- Keeps the splash of two scrubbing brushes under their deck.
- It goes round a steel rim: two half circles of 118 mm outside radius, centres 216 mm apart, joined by straight sides. The rim is 28 mm high and open for 60 mm in the middle of the rear.
- Four M4 screws pass through the rim, 14 mm below its top edge, 70 mm either side of the middle, front and rear. A separate strap clamps from outside.
- With new brushes the rim's top edge is 67 mm above the floor. It sinks by up to 18 mm as they wear, and the lower edge must then be reset.
- It must give way to door strips, and stand water and detergent.
- Yearly need: 300.

A skirt that meets door strips has to bend, so it is rubber: EPDM, which stands detergent. Laid flat it is a plain strip 1,123 × 61 mm, die-cut from 3 mm sheet and curved round the rim at assembly. No mould is needed. It leaves the same 60 mm open at the rear as the rim.

Its top edge lies 3 mm below the rim's, which puts the lower edge 3 mm above the floor with new brushes. The four holes are slots, 5 mm wide, that run 16 mm down from the screws. As the brushes wear, the skirt is pushed up in them. After 18 mm of wear, the full 16 mm still leaves 1 mm to the floor.

The price of that travel is a small leak: at first, the lowest 4.5 mm of each slot shows below the rim.

CAD program (FreeCAD, mm):

```python
"""Skirt, as curved round the rim. z = 0 is the deck's top face, 8 mm above the rim's top edge; the rear is +y.
BRUSH_DECK_Z and SKIRT_SCREW_Z are heights above the floor with new brushes lifted by 40 mm."""

import FreeCAD as App
import Part
from FreeCAD import Vector

SIDES = (-1, 1)
BRUSH_X = 108
BRUSH_DECK_Z = 115
BRUSH_DECK_T = 8
BRUSH_DECK_R = 118
SKIRT_T = 3
SKIRT_H = 61
SKIRT_GAP = 60
SKIRT_SCREW_X = 70
SKIRT_SCREW_Z = 93
SKIRT_RESET = 16  # the skirt is set up in its slots as the brushes wear


def slot(a, b, radius, sweep):
    """A solid slot with its end centres at a and b, extruded by sweep."""
    along = (b - a).normalize() * radius
    side = sweep.cross(b - a).normalize() * radius
    wire = Part.Wire([
        Part.LineSegment(a - side, b - side).toShape(),
        Part.Arc(b - side, b + along, b + side).toShape(),
        Part.LineSegment(b + side, a + side).toShape(),
        Part.Arc(a + side, a - along, a - side).toShape(),
    ])
    return Part.Face(wire).extrude(sweep)


SKIRT_FIXES = [(s * SKIRT_SCREW_X, way, SKIRT_SCREW_Z - BRUSH_DECK_Z) for s in SIDES for way in SIDES]
inside = BRUSH_DECK_R
t = SKIRT_T
top = -BRUSH_DECK_T - 3
height = SKIRT_H
hole = 5
reset = SKIRT_RESET

r = inside + t / 2
left = Vector(-BRUSH_X, 0, top)
right = Vector(BRUSH_X, 0, top)
down = Vector(0, 0, -height)
strip = slot(left, right, r + t / 2, down).cut(slot(left, right, r - t / 2, down))
strip = strip.cut(Part.makeBox(SKIRT_GAP, 20, height, Vector(-SKIRT_GAP / 2, r - 10, top - height)))

# each screw hole is the upper end of its slot
for x, way, z in SKIRT_FIXES:
    start = Vector(x, way * (inside - 1), z)
    strip = strip.cut(slot(start, start - Vector(0, 0, reset), hole / 2, Vector(0, way * (t + 2), 0)))

result = strip.removeSplitter()
Part.show(result)
```
